Please design the front of a toy robot's eye display. LEDs must shine through it, but the board behind should hardly show when they are off.

All heights count from the back of the display's case. The case is an open tray, 71.8 x 50 mm outside with 5 mm corners. Its rim lies at 13 mm, and its opening is 68.8 x 47 mm. The circuit board's front is at 7.6 mm and must be held down on its supports at (±23, ±17) from the centre. At (-23, 17) and (23, -17) case and board have 2.4 mm holes, reached from behind through 5 mm wells whose floors lie at 2.9 mm. Two fields of 5 x 5 LEDs, 4.4 mm apart, are centred 14 mm left and right of the middle.

Children poke it with their fingers. It must not come off without a tool. 50,000 a year.

Light must pass and fingers will poke, so the window is smoke-tinted polycarbonate. It is clear like acrylic but doesn't shatter as easily. The face is a 1.5 mm plate with the case's outline and a 0.6 mm chamfer, moulded against a polished cavity.

A lip 1.2 mm thick reaches 1.5 mm into the case with 0.2 mm of play and centres the window. Four posts run back to 7.6 mm and press the board on its supports, outside both LED fields.

Two of the posts are 4.8 mm thick at the root and take 2.2 x 9.5 mm tapping screws from behind. With the head at 2.9 mm the tip ends at 12.4 mm, so 4.8 mm of screw, point included, is in the post. The 1.9 mm pilot hole stops at 13 mm, which leaves the face unbroken. Polycarbonate can crack round a tight screw, so the tightening torque has to be tested. The hole's size follows from this too: in polycarbonate about 0.85 of the screw's diameter is usual, here 1.9 mm. A hole of 1.7 mm, only 0.77 of the diameter, would be 0.2 mm too tight. Round the wider hole the post's wall is still 1.35 mm thick at its thin end. Everything draws one way, and the mould needs no slides.

CAD program (CadQuery, mm):

```python
"""Display window. In the case's coordinates; its four posts press the board on the case's."""

import cadquery as cq

U = 8
PLAY = 0.1  # the face ends so far short of a 72 mm width on each side, and stands so far off the case's rim
DRAFT = 1
FACE_W = 9 * U - 2 * PLAY
FACE_H = 50
FACE_R = 5
FACE_DEEP = 13
FACE_WALL = 1.5
EYE_BOARD_AT = 6
EYE_SCREWS = ((-23, 17), (23, -17))
EYE_RESTS, REST_D = [(x, -y) for x, y in EYE_SCREWS], 3
FLOOR = 1.5
PILOT = 1.9  # about 0.85 of the screw's diameter, since polycarbonate cracks round a tighter screw
POST = 4.6
BOARD_T = 1.6


def prism(sketch, start, end, taper=DRAFT):
    """A sketch drawn from one height to another, narrowing on the way."""
    return cq.Workplane("XY", origin=(0, 0, start)).placeSketch(sketch).extrude(end - start, taper=taper)


def pillars(points, d, start, end, taper=DRAFT):
    """Round posts or cored holes, d across at start."""
    return (
        cq.Workplane("XY", origin=(0, 0, start))
        .pushPoints(points)
        .circle(d / 2)
        .extrude(end - start, taper=taper)
    )


def face_outline(inset):
    return cq.Sketch().rect(FACE_W - 2 * inset, FACE_H - 2 * inset).vertices().fillet(FACE_R - inset).reset()


board = EYE_BOARD_AT + BOARD_T
result = (
    prism(face_outline(0), FACE_DEEP + PLAY, FACE_DEEP + PLAY + FLOOR)
    .faces(">Z")
    .edges()
    .chamfer(0.6)
    .union(prism(face_outline(FACE_WALL + 0.2), FACE_DEEP + PLAY, FACE_DEEP - 1.5))
    .cut(prism(face_outline(FACE_WALL + 1.4), FACE_DEEP - 1.5, FACE_DEEP + PLAY))
    .union(pillars(EYE_SCREWS, POST + 0.2, FACE_DEEP + PLAY, board))
    .cut(pillars(EYE_SCREWS, PILOT, board, FACE_DEEP, 0))
    .union(pillars(EYE_RESTS, REST_D - 1, FACE_DEEP + PLAY, board))
)
```
